In a water-cooled laser pump chamber, a ceramic reflector surrounds two flash lamps and a laser rod, each inside a quartz flow tube. This part closes one end of the reflector and centres the tubes. Datum: rod axis at the reflector's end face.

- Chamber cavity: oval, 58 × 26 mm. Reflector opening: oval, 49 × 17 mm.
- Lamps of 9 mm at x = ±16, in tubes 15 outside, 13 inside. Rod of 7 mm at x = 0, in a tube 13 outside, 11 inside. All tubes stand 2 mm out of the reflector.
- The chamber's cap lies 4.5 mm beyond the reflector and must never squeeze ceramic or quartz.
- 30 l/min of deionised water flows mainly through the tubes; some must also pass around them.
- Water to 35 °C, intense lamp light, high voltage nearby.
- Two per chamber, 240 a year.

Quartz needs a soft, insulating seat that neither lamp light nor deionised water attacks. PTFE meets all of that, and at 240 a year it is milled from sheet.

The oval is 57.8 × 25.8 mm, an easy fit in the cavity. At 4 mm thick it leaves 0.5 mm to the cap, so tightening the cap does not load the glass.

Each tube enters a seat 2 mm deep with 0.1 mm of play all round: 15.2 mm for the lamps and 13.2 mm for the rod. Behind the seats the bores match the tubes' insides, 13 and 11 mm, so there is no step in the water's way. The thinnest web between seats is 1.8 mm, and 0.8 mm at their chamfered mouths.

Four 2.5 mm holes between the seats open into the reflector. They have 20 mm² against 195 mm² in the three annular gaps, so roughly a tenth of the flow area serves the space around the tubes.

CAD program (CadQuery, mm):

```python
"""Cavity end. From the reflector's end at y = 0 outward. It centres the flow tubes, and four bleeds let water round them."""

import cadquery as cq

LEAD_IN = 0.5
LAMP_XS = (-16, 16)
CAVITY = (58, 26)
CAVITY_END = 4
TUBE_SEAT = 2
WATER_GAP, TUBE_GLASS, BLEEDS = 2, 1, (7.5, 7)


def sealed_bores():
    return [((x, 0), 9) for x in LAMP_XS] + [((0, 0), 7)]


# The sketch plane is (x, z) at y = 0; negative depths go toward +y.
end = cq.Workplane("XZ").slot2D(CAVITY[0] - 0.2, CAVITY[1] - 0.2).extrude(-CAVITY_END)

for at, d in sealed_bores():
    end = (
        end.pushPoints([at])
        .circle(d / 2 + WATER_GAP)
        .cutThruAll()
        .pushPoints([at])
        .circle(d / 2 + WATER_GAP + TUBE_GLASS + 0.1)
        .cutBlind(-TUBE_SEAT)
    )

# Lead-ins on the tube seats, not on the slot's round ends
end = end.faces("<Y").edges("%CIRCLE").edges("not(<X or >X)").chamfer(LEAD_IN)

end = end.rarray(2 * BLEEDS[0], 2 * BLEEDS[1], 2, 2).circle(2.5 / 2).cutThruAll()

result = end
```
